The back of a small wooden desk robot comes off whenever its battery is changed, and this part gives one of its screws something to hold. Twenty a year are needed, two per robot.

Origin: the corner where two walls meet at a right angle, at the walls' rear edge; distances in mm.

- The cover's spigot fills the first 1 mm in from the rear edge.
- A shoulder in both walls, 11 mm in, stops the part going further.
- Screw: M2, 3.5 from each wall, reaching 3 past the spigot.
- Circuit boards slide by: keep within 7.6 of each wall.
- Load: up to 30 N along the screw, pulling rearward.
- Opened many times over the years, in heated rooms.

Ten millimetres lie between spigot and shoulder, and the block fills them all, so it seats itself when glued. At 7 mm square, it puts the screw on its own centre line and leaves 0.6 mm for the boards. Two glued faces of up to 70 mm² carry 30 N at about 0.2 MPa and tie the corner together.

Beech matches the walls. Square strip is sawn to length and drilled in a jig, with no machining program.

A screw cut straight into wood would wear its thread out, so the hole takes a brass M2 insert, 3.2 mm across and 4 mm long. Only 1.85 mm of wood surrounds the hole, and a pressed insert could split that. The hole is therefore 3.3 mm wide and 5 mm deep, which leaves room for epoxy.

The part in build123d (millimetres):

```python
"""Cover block. Stands on the rear shoulders of two walls, ties their corner and holds an insert for a cover screw.

The origin lies on the screw's axis in the block's rear face, 1 mm in from the walls' rear edge and 3.5 from each wall; z points rearward."""

from build123d import *

BLOCK_W, BLOCK_L = 7, 10
INSERT_HOLE_D, INSERT_HOLE_L = 3.3, 5  # room for epoxy: a pressed insert would split the block
HANGING = (Align.CENTER, Align.CENTER, Align.MAX)

with BuildPart() as block:
    Box(BLOCK_W, BLOCK_W, BLOCK_L, align=HANGING)
    Hole(INSERT_HOLE_D / 2, INSERT_HOLE_L)

result = block.part
```
